Three 15 kg batteries stand in line on this plate in a flooded underwater vehicle. It also closes the oil-filled wiring box below. Positions are from its middle, x lengthwise. 12 a year.

- Battery middles: x = 0 and ±394 mm; feet 366 x 118, flat.
- From each middle: a socket at +150 (body 20, inner flange 38, three M3 screws on radius 15); two 6 mm guide pins at +165, y = ±36; four M6 tie rods at ±165, y = ±75. Sea must not reach the mated contacts.
- Box: PVC, 1168 x 100, with its own seal on a 1140 x 70 line; twelve pairs of M4 bolts over x = ±576, y = ±44.
- Two frame arches hold it from above by four legs at x = ±197, y = ±72, each tapped M6.
- An oil filling hole, M8 x 1, for a taper plug.
- Room: 1172 x 172.
- Lifting and swell: 2 g.

Threads, pins and seals all need a stiff, flat face, so this is 8 mm 6061 plate, routed, drilled in a jig and anodised.

An end battery's middle lies 197 mm beyond the arch legs. At 2 g that is 58 N m. Across the legs' countersunk holes, where 136 mm of width remain, it gives 40 MPa, without help from the box.

The plate is 1168 x 164. It is wider than the box because the tie rods stand outside the batteries; at y = 75 their centres keep 7 mm to the edge. The twelve threads go through the full 8 mm.

Batteries must stand flat, so the box bolts and socket screws are countersunk from above, and the leg screws from below. Round each socket a groove, 1.9 deep, holds an O-ring of 42 x 2.5. The battery's foot squeezes it by 24% and keeps the sea off the contacts.

The guide pins are pressed into blind holes, 5 mm deep, which leave 3 mm of metal, since the box's seal runs right under them.

The part in build123d (millimetres):

```python
"""Pack deck."""

from functools import cache
from build123d import *

AFT = (0, 0, 1)
FORE = (0, 0, -1)
SIDES = (1, -1)
CLEAR = {3: 3.4, 4: 4.5, 5: 5.5, 6: 6.6, 8: 9, 10: 11, 12: 13.5}  # ISO 273 medium
SUNK = 0.3  # countersunk heads lie this far under the surface
LIFT = 1960
ARCH_THICK = 10
ARCH_FOOT_X = 72
PACK_LONG = 381
PACK_HIGH = 159
PACK_PITCH = PACK_LONG + ARCH_THICK + 3
PACK_PLUG = 150
PLUG_BODY = 20
PLUG_BOLT_R = 15
PLUG_BOLT_TURNS = (0, 130, 230)
SOCKET_SEAL, SOCKET_GROOVE = (42, 2.5), (3.3, 1.9)  # an O-ring in the deck, which the battery's foot squeezes by 24%, keeps the sea from each connector
GUIDE_X = 165
GUIDE_Y = 36
GUIDE_D = 6
GUIDE_SEAT = 5
HANDLE_X = 165
TIE_Y = 75
JBOX_LONG = 1168
JBOX_HIGH = 25
JBOX_BOLT_Y = 44
DECK_WIDE = 164
DECK_THICK = 8
DECK_FILL_X = -540


def on(point, way=AFT, x=None):
    """A place whose z axis points along way."""
    return Location(Plane(point, x_dir=x, z_dir=way))


def corners(x, y, z, way=AFT):
    return [on((i * x, j * y, z), way) for i in SIDES for j in SIDES]


def border(x, y, z, along, across):
    """Screws round a lid: so many along each side, and so many more across each end."""
    return [Pos(-x + 2 * x * k / (along - 1), j * y, z) for k in range(along) for j in SIDES] + [
        Pos(i * x, -y + 2 * y * k / (across + 1), z) for k in range(1, across + 1) for i in SIDES]


def lifted(places, by):
    return [p * Pos(0, 0, by) for p in places]


def within(frames, places):
    return [f * p for f in frames for p in places]


def rounded(length, width, radius, z=0, x=0):
    with BuildSketch(Plane((x, 0, z))) as sketch:
        RectangleRounded(length, width, radius)
    return sketch.sketch


def bore(places, d, depth, above=0):
    """Holes down from places; above: how far they start over a curved face."""
    with Locations(*lifted(places, above)):
        Cylinder(d / 2, depth + above, align=(Align.CENTER, Align.CENTER, Align.MAX), mode=Mode.SUBTRACT)


def sink(places, size, depth):
    """Countersunk holes for ISO 10642 screws."""
    bore(places, CLEAR[size], depth)
    top = 1.12 * size + SUNK + 2
    with Locations(*lifted(places, 2)):
        Cone(1, top, top - 1, align=(Align.CENTER, Align.CENTER, Align.MAX), mode=Mode.SUBTRACT)


PACK_STATIONS = [LIFT + k * PACK_PITCH for k in (-1, 0, 1)]
PACK_GUIDES = [Pos(GUIDE_X, j * GUIDE_Y, PACK_HIGH) for j in SIDES]
PLUG_AT, PLUG_SCREWS = Pos(PACK_PLUG, 0, PACK_HIGH), [Rot(0, 0, a) * Pos(PLUG_BOLT_R, 0, 0) for a in PLUG_BOLT_TURNS]
ON_DECK = [Pos(z - LIFT, 0, JBOX_HIGH + DECK_THICK + PACK_HIGH) * Rot(180, 0, 0) for z in PACK_STATIONS]
DECK_SOCKETS = within(ON_DECK, [PLUG_AT * Rot(180, 0, 0)])
LEG_SCREWS = corners(PACK_PITCH / 2, ARCH_FOOT_X, JBOX_HIGH, FORE)
DECK_SCREWS = border(JBOX_LONG / 2 - 8, JBOX_BOLT_Y, JBOX_HIGH + DECK_THICK, 12, 0)
TIE_HOLES = within([Pos(z - LIFT, 0, 0) for z in PACK_STATIONS], corners(HANDLE_X, TIE_Y, JBOX_HIGH + DECK_THICK))
SOCKETS = [z - LIFT + PACK_PLUG for z in PACK_STATIONS]
DECK_FILL = Pos(DECK_FILL_X, 0, JBOX_HIGH + DECK_THICK)


@cache
def make_pack_deck():
    """The junction box's lid, which the packs stand on; it hangs on the arches. z counts up from the box's underside, 25 below the plate."""
    with BuildPart() as deck:
        extrude(rounded(JBOX_LONG, DECK_WIDE, 4, JBOX_HIGH), DECK_THICK)
        sink(DECK_SCREWS, 4, DECK_THICK)
        sink(LEG_SCREWS, 6, DECK_THICK)
        bore(DECK_SOCKETS, PLUG_BODY, DECK_THICK)
        sink(within(DECK_SOCKETS, PLUG_SCREWS), 3, DECK_THICK)
        with BuildSketch(Plane.XY.offset(JBOX_HIGH + DECK_THICK)), Locations(*[(x, 0) for x in SOCKETS]):
            Circle(SOCKET_SEAL[0] / 2 + SOCKET_GROOVE[0])
            Circle(SOCKET_SEAL[0] / 2, mode=Mode.SUBTRACT)
        extrude(amount=-SOCKET_GROOVE[1], mode=Mode.SUBTRACT)
        bore(TIE_HOLES, 6, DECK_THICK)
        bore([DECK_FILL], 8, DECK_THICK)
        bore([p * Rot(180, 0, 0) for p in within(ON_DECK, PACK_GUIDES)], GUIDE_D, GUIDE_SEAT)
    return deck.part


result = make_pack_deck()
```
